A fixed axle for one wheel of a pool cleaner, four per machine, so 160,000 a year. Take the wheel's axis as datum, with x = 0 at the wheel's inner edge and x positive outward; all in mm.

The wheel turns on two ball bearings, 15 bore and 7 wide, at x 2 to 9 and 15.7 to 22.7. The axle must stop the inner one inward. A 19 mm washer and an M8 × 20 nylon screw close the outer end. The chassis deck lies 8 below the axis and ends at x −8. It has a 4.05 round hole at x −14.5, a slot of the same width at x −34, and ST4.2 screw bosses at x −22, 6 to each side. A steel plate, 13 × 21, goes under the screw heads.

The front wheels carry gear teeth, so the axis must stay true to the deck. Dry, the whole 40 N may land on one wheel, at x 18. Chlorinated water.

Bearing seat, foot and locating pegs come out of one mould, so nothing needs adjusting at the gear mesh. Acetal is stiff, holds its size in water and takes a tapped thread.

The spigot is 14.97 mm across for the 15 mm bearings. An 18.4 mm collar stops the inner one at x 2. The spigot ends at x 23, 0.3 beyond the outer bearing, so the washer does not clamp it. The spigot is cored to keep the wall even, then tapped M8, 20.5 deep.

At the foot the wheel's 40 N has a lever of 25.5 mm, or 1.0 Nm. On a section of 15 outside and 6.3 bore that is about 3 MPa, far below what acetal bears.

The foot is a 4 mm pad with an upright wall at the spigot and two sloping cheeks. Two 4 mm pegs drop into the deck's hole and slot. The screw holes are 5 mm wide, so the pegs alone set the position.

The model, in OpenSCAD:

```openscad
// Stub axle.

$fn = 96;
eps = 0.01;

SIDES = [1, -1];
CLEAR = 4.6;
DOWEL_D = 4;
TYRE_D = 160;
WHEEL_X = 79;
AXLE_Z = TYRE_D / 2;
BORE = 15;
RACE_Z = [2, 15.7];
AXLE_END = 23;
PAD_X = 57;
PAD_T = 4;
PAD_PITCH = 12;
PAD_DOWELS = [64.5, 45];
DECK_Z = 72;
DECK_T = 3;
DECK_X = 71;
AXLE_TAP = [8, 20.5, 6.8, 24];  // M8: diameter, thread depth, drill, drill depth

// The origin is on the axis, in the plane of the wheel's inner edge
sole = DECK_Z - AXLE_Z;
root = DECK_X + 0.5 - WHEEL_X;
hole_x = PAD_X - WHEEL_X;
heel = PAD_DOWELS[1] - DOWEL_D - WHEEL_X;

// A profile of [radius, height] revolved about the z axis.
module turned(profile) {
    rotate_extrude() polygon(profile);
}

// A round core pin, d across at its root.
module pin(d, length, draft = 0.5) {
    turned([
        [0, -eps],
        [d / 2, -eps],
        [d / 2, 0],
        [d / 2 - length * tan(draft), length],
        [0, length]
    ]);
}

// A chamfered peg that points down.
module dowel() {
    r = DOWEL_D / 2;
    mirror([0, 0, 1])
        turned([
            [0, -eps],
            [r, -eps],
            [r, DECK_T - 0.7],
            [r - 0.5, DECK_T - 0.2],
            [0, DECK_T - 0.2]
        ]);
}

// A block with corners of radius r at its base, narrowing upwards by the taper.
module drafted_block(length, width, height, r, taper) {
    hull()
        for (x = [-1, 1], y = [-1, 1])
            translate([x * (length / 2 - r), y * (width / 2 - r), 0])
                cylinder(h = height, r1 = r, r2 = r - height * tan(taper));
}

module bracket() {
    difference() {
        translate([(heel + root) / 2, 0, sole])
            drafted_block(root - heel, 28, 17, 2, 1);

        // pocket
        translate([root - 3.5 - 15, 0, sole + PAD_T])
            drafted_block(30, 22, 14, 1, -1);

        // wedge
        rotate([90, 0, 0])
            linear_extrude(30, center = true)
                polygon([
                    [heel - 1, sole + PAD_T],
                    [root - 3.5, sole + 17.1],
                    [heel - 1, sole + 17.1]
                ]);
    }
}

module axle() {
    r = BORE / 2 - 0.015;
    collar = RACE_Z[0];
    rotate([0, 90, 0])
        turned([
            [0, root - 1],
            [r, root - 1],
            [r, collar - 3],
            [9.2, collar - 3],
            [9.2, collar],
            [r, collar],
            [r, AXLE_END - 0.5],
            [r - 0.5, AXLE_END],
            [0, AXLE_END]
        ]);
}

// A drilled and tapped hole, with its mouth at z = 0.
module tapped(d, depth, drill, drilled) {
    turned([
        [0, -eps],
        [d / 2, -eps],
        [d / 2, depth],
        [drill / 2, depth],
        [drill / 2, drilled],
        [0, drilled + 0.3 * drill]
    ]);
}

difference() {
    union() {
        bracket();
        for (x = PAD_DOWELS)
            translate([x - WHEEL_X, 0, sole]) dowel();
        axle();
    }

    translate([AXLE_END, 0, 0])
        rotate([0, -90, 0]) {
            pin(6.8, AXLE_END - root + 1);
            tapped(AXLE_TAP[0], AXLE_TAP[1], AXLE_TAP[2], AXLE_TAP[3]);
        }

    for (s = SIDES)
        translate([hole_x, s * PAD_PITCH / 2, sole])
            pin(CLEAR + 0.4, PAD_T + eps, 0);
}
```
